Four posts hold a removable canopy above the upper plate of a quadcopter frame. The datum is the post's seat, the flat top of a steel nut 6.3 mm across.

- An M3 screw stands 5.2 mm up out of the nut, on the post's axis, and is there to hold the post.
- A canopy foot 2.5 mm thick rests on top, held by an M3 x 6 button screw from above. The two screws must not meet.
- Keep within 8 mm diameter, clear of the neighbouring nuts.
- Canopy and camera weigh 80 g. At full thrust that is 1.2 N on each post.
- It is fitted by hand, without a spanner, and used in wet grass.
- 1,200 a year, as light as practical.

The two screws set the length. The lower one reaches 5.2 mm up, and the upper one 6 − 2.5 = 3.5 mm down, 8.7 mm together. A post of 10 mm keeps their tips 1.3 mm apart; one of 8 mm would let them meet.

The load is tiny, so mass and corrosion choose the material. Aluminium 6061-T6 weighs about 0.4 g a post, a third of steel, and black anodising protects it outdoors.

It is turned from bar and tapped M3 right through, so either end can go down. The outside is 5 mm, which leaves 1 mm of wall around the thread. A fine knurl gives fingers a grip, so no flats need milling. Each thread mouth is countersunk to 3.5 mm to start the screws easily, and the outer edges have 0.25 mm chamfers.

The model, in CadQuery:

```python
"""Tall standoff. Carries the canopy."""

import cadquery as cq

THREAD_D = 3
SINK_ANGLE = 90
STANDOFF_D = 5  # over a fine diamond knurl, which is drawn plain
TALL_STANDOFF_L = 10
STANDOFF_EDGE = 0.25
STANDOFF_SINK_D = 3.5
length = TALL_STANDOFF_L

post = (
    cq.Workplane("XY")
    .circle(STANDOFF_D / 2)
    .extrude(length)
    .edges("%CIRCLE")
    .chamfer(STANDOFF_EDGE)
    .faces(">Z")
    .workplane(origin=(0, 0, 0))
    .cskHole(THREAD_D, STANDOFF_SINK_D, SINK_ANGLE)
    .faces("<Z")
    .workplane(origin=(0, 0, 0))
    .cskHole(THREAD_D, STANDOFF_SINK_D, SINK_ANGLE)
)

result = post
```
